In the largest joint of a robot arm, wires whose plugs need a 12 mm hole pass through the spinning motor shaft, whose bore is 16 mm, and the output's angle has to be brought back to a reader behind the motor; 400 such parts are needed a year. Taking the inner face of the gear cup's 3 mm floor as datum and counting toward the output, eight M8 × 45 screws on a 40 mm circle clamp a 53 mm sensor hub to that floor, their heads seated at +30, and carry 400 Nm by friction; the floor has a 26 mm bore, the hub one of 26.06 mm, 3.5 mm deep, and both have holes for a 2.5 mm dowel at 23.5 mm radius. Inside the cup the nearest moving part ends at −22, with a 15 mm grease seal running from −25 to −22; a 15 × 21 × 4 bearing stands from −112 to −108, and behind it a 4 mm wide encoder ring with a 14 mm bore.

The screws end 15 mm inside the cup and need something to hold in, so the tube grows a flange there: 53 mm across, 15 mm thick, tapped M8 right through. It serves as one nut for all eight. At 25 kN a screw and friction of 0.15, they hold 8 × 25 × 0.15 × 20 = 600 Nm.

A 26.03 mm spigot is pressed through the cup's floor and slides 3 mm into the hub, which centres all three. The dowel keeps their holes in line.

The tube itself is 14.99 mm outside and 12 mm inside. That leaves a 1.5 mm wall and 0.5 mm to the shaft. The rear bearing only guides it, so it can slide there as the joint warms. At the end, a shoulder and a flat locate the encoder ring.

7075-T6 gives strong threads. Bare, it would be too soft a track for the grease seal, which turns with the motor shaft at up to 160 × 100°/s, or 2,670 rpm, and so rubs at 2.1 m/s: the tube would wear and let grease into the hollow shaft. So the tube is turned to 14.97 mm and hard-anodised 0.03 mm thick. Half of that layer grows outward, which brings the tube to 15.00 mm, and it is polished back to 14.99 mm. Bore, flange, spigot and the ring's seat are masked and keep their turned sizes. The piece is turned against the tailstock because it is long and thin.

The part in CadQuery (millimetres):

```python
"""Cable tube 32. The inner face of the cup's floor, the brief's datum, is at z = 37, and z rises toward the output."""

import math
import cadquery as cq

TUBE_D, TUBE_BORE = 14.99, 12  # outside as polished: turned to 14.97, then hard-anodised 0.03 thick as the seal's track
TUBE_BEARING = (15, 21, 4)
TUBE_GRIP = 0.03
TUBE_FLOAT = 0.8
TUBE_SEAT = 14
TUBE_FLAT = 6.8
CAM_CLEARANCE = 3
CROSS_W = 13
CLAMP_T = 4
RACE_NUT_T = 5
SENSOR_DOWEL = (2.5, 10)
DOWEL_SUNK = 4
SPOKE_T = 7
BRAKE_T = 14
ENCODER_T = 4
READ_GAP = 0.5

# z runs along the axis, from the seam toward the driven link
gear = (110, 14, 82, 28)  # circular spline's diameter and width, cup's diameter, its length beyond the circular spline
gear_z = -2
stator = (100, 62, 33)  # diameter, bore, length over the end turns
cross_bore = 70
hub_screw = (8, 40, 45)  # thread, pitch circle, length
hub_sunk = 3  # seat of their heads, under the sensor's face
boss_bore = 26  # of the flexspline

hub_d = cross_bore - 17
cup_z = gear_z + gear[1] + gear[3]
clamp_z = cup_z + RACE_NUT_T + CROSS_W
web_z = clamp_z + CLAMP_T + 1
front_z = web_z + SPOKE_T
hub_z = front_z - hub_sunk
tube_flange_t = hub_screw[2] - (hub_z - cup_z + 3)
wall_z = gear_z - 9
rear_z = wall_z - 3 - stator[2]
bell_z = rear_z - 5
brake_z = bell_z - BRAKE_T
shaft_z = brake_z - READ_GAP - ENCODER_T
tube_bearing_z = shaft_z - READ_GAP - TUBE_BEARING[2]
tube_z = tube_bearing_z - TUBE_FLOAT - ENCODER_T

# The flange lies inside the flexspline's cup and takes the hub's screws. The spigot is pressed into the cup's boss (H6/s6),
# so tube and cup stay together while the hub is off. The rear end floats in its bearing, and has the encoder ring's shoulder.
face, spigot_d, seat_d, shoulder_z = cup_z - CAM_CLEARANCE, boss_bore + TUBE_GRIP, TUBE_SEAT - 0.01, tube_z + ENCODER_T
flange_z = face - tube_flange_t

seat = cq.Workplane("XY", origin=(0, 0, tube_z)).circle(seat_d / 2).extrude(ENCODER_T).faces("<Z").edges().chamfer(0.3)
tube = cq.Workplane("XY", origin=(0, 0, shoulder_z)).circle(TUBE_D / 2).extrude(flange_z - shoulder_z).faces("<Z").edges().chamfer(0.2)
flange = cq.Workplane("XY", origin=(0, 0, flange_z)).circle(hub_d / 2).extrude(tube_flange_t).edges("%CIRCLE").chamfer(0.4)
spigot = cq.Workplane("XY", origin=(0, 0, face)).circle(spigot_d / 2).extrude(cup_z + 3 - face).faces(">Z").edges().chamfer(0.4)

part = (
    seat.union(tube).union(flange).union(spigot)
    .faces(">Z").workplane(origin=(0, 0, 0)).hole(TUBE_BORE)
)

flat = cq.Workplane("XY").box(2, TUBE_SEAT, ENCODER_T, centered=(True, True, False)).translate((-TUBE_FLAT - 1, 0, tube_z))

thread, pcd, _ = hub_screw
screw_holes = (
    cq.Workplane("XY", origin=(0, 0, face))
    .polarArray(pcd / 2, 22.5, 360, 8)
    .circle(thread / 2)
    .extrude(-tube_flange_t)
)

# It keeps the holes of tube, flexspline and sensor in line.
dowel_r = SENSOR_DOWEL[0] / 2
drill_r, drill_depth = dowel_r - 0.1, DOWEL_SUNK + 0.8
dowel_hole = (
    cq.Workplane("XZ", origin=(hub_d / 2 - 3, 0, face))
    .polyline([
        (0, 0.5),
        (dowel_r, 0.5),
        (dowel_r, -DOWEL_SUNK),
        (drill_r, -DOWEL_SUNK),
        (drill_r, -drill_depth),
        (0, -drill_depth - drill_r / math.tan(math.radians(70))),
    ])
    .close()
    .revolve(360, (0, 0, 0), (0, 1, 0))
)

result = part.cut(flat).cut(screw_holes).cut(dowel_hole)
```
